Twenty plungers of a grease pump are pushed out by a ball bearing that orbits the shaft. This piece carries that bearing.

Datum: the shaft's axis, and the shaft's step from 35 to 30 mm, on which the piece stands; x is the direction of the throw.
- Shaft: 30, with a key 8 x 7 x 20 on the +x side, 3 proud.
- Throw: 5 mm.
- Bearing 6211 (55 x 100 x 21), underside at height 2, inner ring pressed on. A loose ring 3 thick lies on top of it.
- A feed vane lies at height 26.3 and turns with this piece. It has two M5 clearance holes at x 19, y ±14.
- Load: 11.5 kN through the bearing; torque 50 N m, or 90 at the motor's full rating.
- 35 rpm, in grease.
- 300 a year.

The piece is a thick bush whose outside and bore lie 5 apart. C45 is strong enough unhardened, since nothing rolls or slides on it. It is turned about the bearing's axis, bored off centre on the mill and broached; the 55 seat is then ground for its press fit.

A shoulder 64 across and 2 high sets the bearing's height. The piece is 26.3 tall, so bearing and loose ring fit under the vane with 0.3 to spare, and the vane clamps on steel.

On the thin side 27.5 − 5 − 15 = 7.5 mm of wall remain. The keyway lies on the other side, where 14.2 are left beyond its floor. At 90 N m the key presses with 6 kN on 12 x 3 mm, or 167 MPa, which C45 bears.

The vane's two M5 threads, 11 deep, also stand on the thick side, with 6 of steel to the bore.

The part in FreeCAD (millimetres):

```python
"""Eccentric."""

from math import radians, tan

import FreeCAD as App
import Part
from FreeCAD import Vector

Z = Vector(0, 0, 1)
PITCH = {4: 0.7, 5: 0.8, 6: 1, 8: 1.25, 16: 2}
KEYS = {14: (5, 5, 3, 2.3), 24: (8, 7, 4, 3.3), 30: (8, 7, 4, 3.3), 32: (10, 8, 5, 3.3)}  # DIN 6885: width, height, depth in shaft and hub
HUB_CHAMFER = 0.8
K6 = 0.007
RELIEF_R, RELIEF_DEPTH, RELIEF_W, RELIEF_RAMP = 0.8, 0.3, 2.5, 15  # DIN 509 E, at the shoulder of each ground seat
CAM_BEARING = (55, 100, 21)
SHAFT_D = 30
THROW, ECCENTRIC_Z, CAM_BEARING_Z, VANE_Z = 5, 188, 190, 214.3
ECCENTRIC_D, ECCENTRIC_H = 64, VANE_Z - ECCENTRIC_Z
VANE_THREAD, VANE_SCREWS = (5, 11), [(19, 14), (19, -14)]


def outline(points):
    """A line through points (r, z) of a half section."""
    return Part.makePolygon([Vector(r, 0, z) for r, z in points])


def revolved(wire):
    """The round piece about the z axis with that closed half section."""
    return Part.Face(wire).revolve(Vector(0, 0, 0), Z, 360)


def drilled(d, depth, thread, thread_depth):
    """The room of a hole from z = 0 downward, with the drill's point and the thread at its major diameter."""
    return revolved(outline([(0, 0), (thread / 2, 0), (thread / 2, -thread_depth), (d / 2, -thread_depth),
                             (d / 2, -depth), (0, -depth - 0.3 * d), (0, 0)]))


def tapped(size, depth):
    return drilled(round(size - PITCH[size], 1), depth + 3 * PITCH[size], size, depth)


def keyed_bore(d, z0, z1):
    width, _, _, depth = KEYS[d]
    bore = revolved(outline([(0, z0), (d / 2 + HUB_CHAMFER, z0), (d / 2, z0 + HUB_CHAMFER), (d / 2, z1 - HUB_CHAMFER),
                             (d / 2 + HUB_CHAMFER, z1), (0, z1), (0, z0)]))
    keyway = Part.makeBox(d / 2 + depth, width, z1 - z0, Vector(0, -width / 2, z0))
    return bore.fuse(keyway).removeSplitter()


def eccentric_blank():
    r, shoulder = CAM_BEARING[0] / 2 + K6, CAM_BEARING_Z - ECCENTRIC_Z

    # undercut between the seat and its shoulder
    root = round(r - RELIEF_DEPTH, 1)
    floor = round(RELIEF_W - RELIEF_DEPTH / tan(radians(RELIEF_RAMP)), 1)
    bend = RELIEF_R * (1 - 0.5 ** 0.5)
    corner = Part.Arc(Vector(root + RELIEF_R, 0, shoulder),
                      Vector(root + bend, 0, shoulder + bend),
                      Vector(root, 0, shoulder + RELIEF_R)).toShape()

    flange = outline([(0, 0), (ECCENTRIC_D / 2 - 0.5, 0), (ECCENTRIC_D / 2, 0.5), (ECCENTRIC_D / 2, shoulder),
                      (root + RELIEF_R, shoulder)])
    seat = outline([(root, shoulder + RELIEF_R), (root, shoulder + floor), (r, shoulder + RELIEF_W), (r, ECCENTRIC_H - 2),
                    (r - 0.7, ECCENTRIC_H), (0, ECCENTRIC_H), (0, 0)])
    blank = revolved(Part.Wire(flange.Edges + [corner] + seat.Edges))
    return blank.translated(Vector(THROW, 0, 0))


eccentric = eccentric_blank()
eccentric = eccentric.cut(keyed_bore(SHAFT_D, 0, ECCENTRIC_H))
for x, y in VANE_SCREWS:
    eccentric = eccentric.cut(tapped(*VANE_THREAD).translated(Vector(x, y, ECCENTRIC_H)))

result = eccentric.removeSplitter()
Part.show(result)
```
